A kettle's lid is held down by a spring inside its skirt, which is to be designed here. The skirt is 118.6 mm across outside, of 0.4 mm sheet, with four slots 8 mm long and 1.7 mm high at 90° to each other; the opening at its bottom is 115 mm. The lid drops into a rim with a bore of 119.2 mm, whose rounded bead the spring must catch from below through the slots. It has to keep the lid down against 6 N from steam, of which the lid's weight takes 1.5 N, yet let go at a hand's pull of about 10 N. It is fitted by hand after the lid is enamelled, and lives in steam. 30,000 a year.

Four slots at right angles suggest one square of wire whose corners do the catching. One side is left open, so that the square can be squeezed through the 115 mm bottom and let go into the slots.

The wire is 1.5 mm stainless spring steel 301, which fits the 1.7 mm slots. The sides are 86 mm apart, centre to centre, and the corners are bent to 4 mm at mid-wire. Each corner then reaches a radius of 59.97 mm, 0.35 mm past the rim's bore. The round wire slides over the round bead both ways.

The open side keeps an 8 mm straight after each bend, so the cut ends lie inside the skirt. This is the fitted shape. The CNC bender leaves the two middle corners about 10° wider, so that they press outward. The pull of 10 N is an estimate, to be tested.

CAD program (CadQuery, mm):

```python
"""Lid spring. A square that lacks the middle of its -x side."""

from math import sqrt
import cadquery as cq

shell_t = 0.9
collar_r = 62
enamel, trim_play = 0.18, 0.3  # the coat; the room a side over it as a trim slips on
trim_t = 0.4
bead_r = shell_t + enamel + trim_play / 2 + trim_t  # the body trim's curl: the lid's seat on top, its catch below
mouth_r = collar_r + enamel + trim_play + trim_t - 2 * bead_r
wire_d, wire_bend, wire_tail, wire_catch = 1.5, 4, 8, 0.35
wire_half = (mouth_r + wire_catch - wire_d / 2 - wire_bend) / sqrt(2) + wire_bend  # half a side

straight = wire_half - wire_bend  # where a side meets its bend
end = straight - wire_tail
path = (
    cq.Workplane("XY")
    .moveTo(-wire_half, -end)
    .lineTo(-wire_half, -straight)
    .tangentArcPoint((-straight, -wire_half), relative=False)
    .lineTo(straight, -wire_half)
    .tangentArcPoint((wire_half, -straight), relative=False)
    .lineTo(wire_half, straight)
    .tangentArcPoint((straight, wire_half), relative=False)
    .lineTo(-straight, wire_half)
    .tangentArcPoint((-wire_half, straight), relative=False)
    .lineTo(-wire_half, end)
    .wire()
)
spring = cq.Workplane("XZ", origin=(-wire_half, -end, 0)).circle(wire_d / 2).sweep(path)

result = spring
```
